This part closes a gearhead's rear and carries the customer's motor, and it holds the input bearing and seal. Heights are from the unit's mounting face, positive toward the output.

- Housing: face at -31, 70 mm H6 bore, four M4 threads on a 79 mm circle from 0°, 3 mm dowel at 215°. Its outline is a 90 mm square with 17 mm corner notches. The ring gear and the cup in its bore end at -25.5.
- Motor: 60 mm square frame, face at -43, 50 mm pilot 3 mm high, four M5 screws on a 70 mm circle from 45°.
- Bearing 17 × 26 × 5 mm from -28 to -23; seal 20 × 26 × 4 mm from -22 to -18.
- A turning cam surrounds them: bore 30.5 mm from -27.9 to -15.5, outside 37.4 mm at its clip, floating 0.2 mm. Inside it, a 28 mm washer and a clip reach back to -17.2.
- A 32 mm clamp collar turns from -39 to -31. Its screw, 12 mm off the axis at -35, sweeps a 34.3 mm circle and needs a key from outside.

Torque is 1.7 N m; protection is IP54. Build 1,200 yearly, and keep them light.

The bearing and seal lie inside the turning cam, so the adapter reaches in with a hollow nose. At 29.5 mm outside it leaves 0.5 mm to the cam's bore, more than the 0.2 mm float, and 1.75 mm of wall round the bearing. A 40 mm recess about its foot clears the cam's end.

The loads are small, so light 6061-T6 will do. The motor pilot and bearing bore are turned in one chucking, because the motor shaft and the bearing share one hub. Outline and holes are milled, and the part is anodised.

The bearing sits between a shoulder and a snap ring. The collar and its screw turn in a 37 mm room. An M5 hole in the side leads the key to its screw and is then plugged.

For IP54, the 70 mm spigot has an O-ring groove, and the motor face a groove 0.8 mm deep for a flat gasket.

CAD program (FreeCAD, mm):

```python
"""Motor adapter."""

import math
import FreeCAD as App
import Part
from FreeCAD import Vector

EDGE, LEAD_IN = 0.3, 0.5  # chamfers
ROOT_R = 0.5  # inside corners
PILOT_PLAY = 0.01  # comes off each spigot, which is so drawn in the middle of its band
TAP_DRILL = {3: 2.5, 4: 3.3, 5: 4.2, 6: 5.0}
CLEARANCE = {3: 3.4, 4: 4.5}  # ISO 273 medium
HEAD_BORE = {3: 6, 4: 8}  # for ISO 4762 heads
DRILL_POINT = 140
DOWEL_D = 3
DOWEL_DEPTH = 5
PIN_FIT = 0.02  # stock reamers, this far under a pin to press it and over it to let it slide
DOWEL_SLIP = DOWEL_D + PIN_FIT
GLAND_W = 2
GLAND_DEPTH = 1.15
SQUARE = 90
MOUNT_SPAN = 75
NOTCH_AT, NOTCH_EDGE = 28, 1.5  # room for the heads of the M6 bolts that hold the housing to the machine's frame
NOTCH_R = MOUNT_SPAN / 2 - NOTCH_AT
SEAM_Z, REAR_Z = -31, -43
ADAPTER_BLANK_D = 107
SPLINE_D = 70
BEARING_D = 26
BEARING_W = 5
BEARING_Z = -28
SHOULDER_Z = BEARING_Z + BEARING_W
SNAP_GROOVE_D = 26.8
SNAP_GROOVE_W = 1.1
IN_SEAL_D = 26
IN_SEAL_Z = -22
HUB_BACK_Z = REAR_Z + 4
COLLAR_W = 8
COLLAR_SCREW_X = 12
COLLAR_Z = HUB_BACK_Z + COLLAR_W / 2
MOTOR_PILOT = 50
MOTOR_PCD = 70
MOTOR_THREAD, MOTOR_DRILL = 8.5, 10
ADAPTER_FRONT_Z, ADAPTER_GLAND_Z = -26.5, -29
CAM_ROOM_D, CAM_ROOM_Z, COLLAR_ROOM_D, COLLAR_ROOM_Z = 40, -28.7, 37, -30.5
NOSE_D, NOSE_Z, SHOULDER_BORE = 29.5, -17.5, 24
ADAPTER_PCD = 79
ADAPTER_SCREW_Z = -35
ACCESS_THREAD = 7
ACCESS_DRILL = 35
GASKET_BORE = 53
GASKET_D = 59
GASKET_SINK = 0.8
GASKET_ROOM = 0.5


def polar(d, angle):
    return (d / 2 * math.cos(math.radians(angle)), d / 2 * math.sin(math.radians(angle)))


def bolt_circle(d, count, first=0):
    return [polar(d, first + 360 * k / count) for k in range(count)]


MOTOR_SPOTS = bolt_circle(MOTOR_PCD, 4, 45)
ADAPTER_SPOTS = bolt_circle(ADAPTER_PCD, 4)
ADAPTER_DOWEL = polar(ADAPTER_PCD, 215)
ACCESS_MOUTH = App.Placement(Vector(COLLAR_SCREW_X, SQUARE / 2, COLLAR_Z), App.Rotation(Vector(1, 0, 0), -90))


def eased_face(corners):
    """A flat face. A corner is (point,), or for a square corner (point, "chamfer" or "fillet", its size)."""
    points = [corner[0] for corner in corners]
    edges = []
    for k, (p, *ease) in enumerate(corners):
        kind, size = ease or ("", 0)
        a = p + (points[k - 1] - p).normalize() * size
        b = p + (points[(k + 1) % len(points)] - p).normalize() * size
        if k == 0:
            start = a
        else:
            edges.append(Part.LineSegment(end, a).toShape())
        if kind == "chamfer":
            edges.append(Part.LineSegment(a, b).toShape())
        elif kind == "fillet":
            centre = a + b - p
            edges.append(Part.Arc(a, centre + (p - centre).normalize() * size, b).toShape())
        end = b
    edges.append(Part.LineSegment(end, start).toShape())
    return Part.Face(Part.Wire(edges))


def half_section(*corners):
    """Half of a turned section in XZ. A corner is (diameter, z), or (diameter, z, "chamfer" or "fillet", its size)."""
    return eased_face([(Vector(d / 2, 0, z), *ease) for d, z, *ease in corners])


def turned(section):
    return section.revolve(Vector(0, 0, 0), Vector(0, 0, 1), 360)


def point_length(d):
    return d / 2 / math.tan(math.radians(DRILL_POINT / 2))


def blind_hole(d, depth, thread=0):
    """The room of a drilled hole below z = 0; with a thread's length, of a hole tapped Md."""
    core = TAP_DRILL[d] if thread else d
    tapped = [(d, -thread), (core, -thread)] if thread else []
    return turned(half_section((0, 0), (d, 0), *tapped, (core, -depth), (0, -depth - point_length(core))))


def from_front(spots, z):
    return [App.Placement(Vector(x, y, z), App.Rotation()) for x, y in spots]


def from_behind(spots, z):
    return [App.Placement(Vector(x, y, z), App.Rotation(Vector(1, 0, 0), 180)) for x, y in spots]


def rim(part, z):
    """The outer edges of the largest flat face at that height."""
    faces = [f for f in part.Faces if f.BoundBox.ZLength < 0.01 and abs(f.CenterOfMass.z - z) < EDGE]
    return max(faces, key=lambda f: f.Area).OuterWire.Edges


def body_outline():
    """The housing's square outline, notched at each corner."""
    half = SQUARE / 2
    corners = []
    for k in range(4):
        turn = App.Rotation(Vector(0, 0, 1), 90 * k)
        corners += [
            (turn.multVec(Vector(half, NOTCH_AT, 0)), "chamfer", NOTCH_EDGE),
            (turn.multVec(Vector(NOTCH_AT, NOTCH_AT, 0)), "fillet", NOTCH_R),
            (turn.multVec(Vector(NOTCH_AT, half, 0)), "chamfer", NOTCH_EDGE),
        ]
    return eased_face(corners)


def motor_adapter_section():
    spigot, snap_z = SPLINE_D - PILOT_PLAY, BEARING_Z - SNAP_GROOVE_W
    root, z0, z1 = SPLINE_D - 2 * GLAND_DEPTH, ADAPTER_GLAND_Z - GLAND_W / 2, ADAPTER_GLAND_Z + GLAND_W / 2
    gland = [(spigot, z0), (root, z0), (root, z1), (spigot, z1)]
    snap = [(BEARING_D, BEARING_Z), (SNAP_GROOVE_D, BEARING_Z), (SNAP_GROOVE_D, snap_z), (BEARING_D, snap_z)]
    # gasket groove
    d0, d1, sink_z = GASKET_BORE - 2 * GASKET_ROOM, GASKET_D + 2 * GASKET_ROOM, REAR_Z + GASKET_SINK
    gasket = [(d0, REAR_Z), (d0, sink_z), (d1, sink_z), (d1, REAR_Z)]
    # room for the cam's stub
    cam_room = [(CAM_ROOM_D, ADAPTER_FRONT_Z), (CAM_ROOM_D, CAM_ROOM_Z), (NOSE_D, CAM_ROOM_Z)]
    return half_section(
        (MOTOR_PILOT, REAR_Z, "chamfer", EDGE), *gasket, (ADAPTER_BLANK_D, REAR_Z), (ADAPTER_BLANK_D, SEAM_Z),
        (spigot, SEAM_Z), *gland, (spigot, ADAPTER_FRONT_Z, "chamfer", LEAD_IN), *cam_room,
        (NOSE_D, NOSE_Z, "chamfer", EDGE), (IN_SEAL_D, NOSE_Z, "chamfer", LEAD_IN), (IN_SEAL_D, IN_SEAL_Z),
        (SHOULDER_BORE, IN_SEAL_Z), (SHOULDER_BORE, SHOULDER_Z), (BEARING_D, SHOULDER_Z), *snap,
        (BEARING_D, COLLAR_ROOM_Z, "chamfer", EDGE), (COLLAR_ROOM_D, COLLAR_ROOM_Z, "fillet", ROOT_R),
        (COLLAR_ROOM_D, HUB_BACK_Z, "chamfer", EDGE), (MOTOR_PILOT, HUB_BACK_Z))


adapter = body_outline().extrude(Vector(0, 0, REAR_Z))
adapter = adapter.common(turned(motor_adapter_section())).removeSplitter()
adapter = adapter.makeChamfer(EDGE, rim(adapter, REAR_Z) + rim(adapter, SEAM_Z))

for x, y in ADAPTER_SPOTS:
    base = Vector(x, y, REAR_Z)
    adapter = adapter.cut(Part.makeCylinder(HEAD_BORE[4] / 2, ADAPTER_SCREW_Z - REAR_Z, base))
    adapter = adapter.cut(Part.makeCylinder(CLEARANCE[4] / 2, ADAPTER_FRONT_Z - REAR_Z, base))
for place in from_behind(MOTOR_SPOTS, REAR_Z):
    adapter = adapter.cut(blind_hole(5, MOTOR_DRILL, MOTOR_THREAD).transformed(place.toMatrix()))
for place in from_front([ADAPTER_DOWEL], SEAM_Z):
    adapter = adapter.cut(blind_hole(DOWEL_SLIP, DOWEL_DEPTH).transformed(place.toMatrix()))
# the key's way to the clamp screw
adapter = adapter.cut(blind_hole(5, ACCESS_DRILL, ACCESS_THREAD).transformed(ACCESS_MOUTH.toMatrix()))

result = adapter.removeSplitter()
Part.show(result)
```
